Above the lift's belt and gearbox we want a shelf for the robot's circuit boards, which also keeps loose cables out of the belt. 800 a year; it carries under 1 kg.

Origin midway between the drive wheels, x left, y rearward:
- M4 standoffs: (±62, ±125). The gearbox top is 3 below their ends.
- Opening of the frame just below, to stay within: x ±146 and y ±215
- Four lifting columns, 31 across with 48 flanges at both ends, moving vertically: (±105, ±170). The lower flanges rise into the tray's plane, and the belt's pulleys lie below them
- A switch, 8 across, reaches in from the +x wall to x 130 at y −170
- Clamping screw of the belt's idler, M8, reached by key from above: (−48.5, −25), sliding 10 along x
- Screw that sets the belt, M4: level along x, 68 below the standoffs' ends, with its head at (−1, −25)
- Power board, M3: (±70, 19/105)
- Controller board, M3: (−73/13, −100/−44)
- Relay, M3: (72, −20/−116)

Cable bundles pass down near (4, 124), (105, 60) and (2, −168). Boards need 6 of air beneath.

A flat sheet is enough for under 1 kg on four standoffs: 3.04 mm aluminium 5052, laser cut, with no bends. That thickness also holds pressed-in M3 standoffs and nuts, in 4.2 mm holes, so nobody has to reach under the tray with a spanner.

At 280 × 424 mm it fills the frame's opening to within 6 mm at the sides and 3 mm at the ends, and so covers the belt, except at the columns. These pass through 52 mm holes, 2 mm clear all round their flanges. One hole opens to the edge through a 14 mm notch, which leaves room for the switch.

While the deck is low, only the 31 mm column stands in each hole, with a gap of 10.5 mm round it. A loose cable can slip through there toward the belt, or be cut when the flange rises. The holes can't be smaller, so every cable on the tray that could reach one is tied down before the lift is run. Three 6.5 mm holes beside each column hole, at (±70, ±135), (±125, ±135) and (±70, ±190), take fir-tree cable ties, which are pushed in from above. Their stems hang below the sheet, clear of the gearbox and the flanges. The lines from the tie at (±70, ±135) to the other two pass 9 mm from the column hole's edge, so draw the cables straight along them, and never directly between those other two, which leads across the hole: one that is left slack or untied can still get into the gap.

Three slots of 96 × 20 mm take the cables down where the bundles run, long enough for plugs to go through one after another. A 24 × 14 mm slot over the idler lets its clamping screw be turned with the tray in place. The belt can't be set that way: the screw that sets it lies level under the sheet, where no key from above can turn it. Set the belt before the tray goes on, and take the tray off to set it again.

The part in build123d (millimetres):

```python
"""Electronics tray."""

from build123d import *

SIDES = (1, -1)  # left, right
CLEAR = {3: 3.4, 4: 4.5, 5: 5.5, 6: 6.6, 8: 9}  # clearance holes
CLINCH = {3: 4.2, 4: 7.1}  # holes for self-clinching standoffs
square_of = lambda w, h=None, x=0, y=0: [(x + a * w / 2, y + b * (h or w) / 2) for a in SIDES for b in SIDES]
LIFT_X, LIFT_Y = 105, 170
IDLER_AT = (-48.5, -25)
IDLER_SLOT = 10
SHEET_T = 3.04
TRAY = (280, 424)
TRAY_POSTS = square_of(124, 250)
COLUMN_HOLE, SWITCH_NOTCH = 52, 14
TIE_HOLE, TIES = 6.5, square_of(140, 270) + square_of(250, 270) + square_of(140, 380)  # push-in ties keep the cables out of the column holes
FRONT_WAY = -168
CABLE_WAY = (96, 20)
CABLE_WAYS = [(4, 124, 0), (105, 60, 90), (2, FRONT_WAY, 0)]
POWER_BOARD, POWER_AT, CONTROL_BOARD, CONTROL_AT, BOARD_EDGE = (150, 96), (0, 62), (96, 66), (-30, -72), 5
RELAY = (70, 84, 23)
RELAY_AT = (72, -68)


def rounded(*corners):
    """A face through corners (x, y) or (x, y, radius)."""
    face = Face(Wire.make_polygon([c[:2] for c in corners]))
    for x, y, r in (c for c in corners if len(c) > 2):
        face = face.fillet_2d(r, [face.vertices().sort_by_distance((x, y, 0))[0]])
    return face


def oval(length, height):
    r, x = height / 2, (length - height) / 2
    return Face(Wire([Edge.make_line((-x, -r), (x, -r)), Edge.make_three_point_arc((x, -r), (x + r, 0), (x, r)),
                      Edge.make_line((x, r), (-x, r)), Edge.make_three_point_arc((-x, r), (-x - r, 0), (-x, -r))]))


def oblong(w, h, r, x=0, y=0):
    return rounded(*((x + a * w / 2, y + b * h / 2, r) for a, b in ((-1, -1), (1, -1), (1, 1), (-1, 1))))


def pierced(face, *groups):
    """A flat face less groups of (points, diameter)."""
    return face.cut(*(Face(Wire.make_circle(d / 2)).moved(Location(p)) for points, d in groups for p in points)).face()


LIFT_SCREWS = [(LIFT_X, -LIFT_Y), (LIFT_X, LIFT_Y), (-LIFT_X, LIFT_Y), (-LIFT_X, -LIFT_Y)]
board_holes = lambda size, at=(0, 0): square_of(size[0] - 2 * BOARD_EDGE, size[1] - 2 * BOARD_EDGE, *at)
BOARD_POSTS = board_holes(POWER_BOARD, POWER_AT) + board_holes(CONTROL_BOARD, CONTROL_AT)
RELAY_SCREWS = [(RELAY_AT[0], RELAY_AT[1] + s * (RELAY[1] / 2 + 6)) for s in SIDES]


def tray_face():
    access = oval(IDLER_SLOT + 14, 14).moved(Location(IDLER_AT))  # for the key that clamps the belt's idler
    notch = oblong(TRAY[0] / 4, SWITCH_NOTCH, 2, TRAY[0] / 2, -LIFT_Y)  # round the upper limit switch
    face = oblong(*TRAY, 12).cut(access, notch, *(oval(*CABLE_WAY).moved(Location((x, y), a)) for x, y, a in CABLE_WAYS))
    return pierced(face, (LIFT_SCREWS, COLUMN_HOLE), (TRAY_POSTS, CLEAR[4]), (BOARD_POSTS + RELAY_SCREWS, CLINCH[3]), (TIES, TIE_HOLE))


face = tray_face()
thickness = SHEET_T

with BuildPart() as part:
    extrude(face, amount=thickness, dir=(0, 0, 1))

result = part.part
```
